Two side brushes of a sweeping robot are raised and lowered together by one shaft across the machine. Design that shaft.

Positions are from the machine's centre, right positive. It turns in plastic bushes with a 20.2 mm bore at ±251 to ±272 mm. A lever hub on the actuator's side sits at -130 mm, and a spring lever's hub at -77 mm; both have 20.1 mm bores. Each brush hangs on a knuckle at ±350 mm, whose two bushes are made for a 20 mm shaft and end 367 mm out. All four parts are coupled to the shaft by 6 mm spring pins that lie in one plane. Something must keep the knuckles from sliding off the ends, and it must come off for service.

The actuator's lever is 70 mm long and is pushed fore and aft; it can put in 51 N m, and 62 N m at its peak. Each brush pulls down with about 30 N, 265 mm ahead of the shaft, and the far one shouldn't sag visibly. Wet, gritty surroundings; 60 a year.

Bright C45 bar of 20 mm already fits the bushes, so it only needs sawing, drilling and tapping. Zinc plating keeps the running surfaces from rusting.

Twist and bending are what could spoil the job. The right brush loads the shaft with 30 × 0.265 = 8 N m over the 480 mm from the actuator's lever. A solid bar turns by 0.003 rad, so that brush sags less than 1 mm. The full 62 N m gives about 39 MPa of shear in the plain bar. Bending is harder on it: on a 70 mm lever that torque is a push of 62 / 0.07 = 890 N, 132 mm from the middle of the near bush and 392 mm from the far one, which bends the bar with 87 N m. That is 111 MPa in the plain bar, and about 230 MPa across the lever's pin hole, which runs fore and aft in the plane of bending. C45 yields above 300 MPa, so the bar holds, but without much to spare at the hole.

The four 6 mm cross holes are drilled in one direction, in one clamping.

The bar is 734.4 mm long and ends 0.2 mm beyond the knuckles' bushes. A large washer under an M6 screw then holds each knuckle without pinching it. The threads are 8 mm deep, and their drill points stop at 12.5 mm, 1.7 mm short of the outer pin holes.

The model, in CadQuery:

```python
"""Brush lift shaft. It lies along z, which counts from the machine's centre to the right; x points forward."""

import cadquery as cq

SHAFT_D = 20
CROSS_PIN = 6
BRUSH_LIFT_X = -130
RELIEF_HUB_X = -77
BRUSH_X = 350
LIFT_PINS = (BRUSH_LIFT_X, -BRUSH_X, BRUSH_X, RELIEF_HUB_X)
LIFT_THREAD = 8
KNUCKLE_FACE = 15.5
KNUCKLE_FLANGE = 1.5
KNUCKLE_PLAY = 0.2
LIFT_END = BRUSH_X + KNUCKLE_FACE + KNUCKLE_FLANGE + KNUCKLE_PLAY
PITCH = {3: 0.5, 4: 0.7, 5: 0.8, 6: 1, 8: 1.25, 10: 1.5, 12: 1.75, 16: 2, 18: 1, 20: 1.5, 22: 1.5}


def blind_thread(d, depth):
    """A tapped hole up the z axis from the origin, with the tap drill's run-out and point."""
    core, floor = (d - PITCH[d]) / 2, depth + 3 * PITCH[d]
    return (
        cq.Workplane("XZ")
        .polyline([(0, 0), (d / 2, 0), (d / 2, depth), (core, depth), (core, floor), (0, floor + core * 0.6)])
        .close()
        .revolve(360, (0, 0), (0, 1))
    )


def cross_shaft(end, pins):
    holes = (
        cq.Workplane("YZ")
        .pushPoints([(0, z) for z in pins])
        .circle(CROSS_PIN / 2)
        .extrude(SHAFT_D, both=True)
    )
    return cq.Workplane("XY").circle(SHAFT_D / 2).extrude(end, both=True).cut(holes)


thread = blind_thread(6, LIFT_THREAD).translate((0, 0, -LIFT_END))

result = cross_shaft(LIFT_END, LIFT_PINS).cut(thread).cut(thread.mirror("XY"))
```
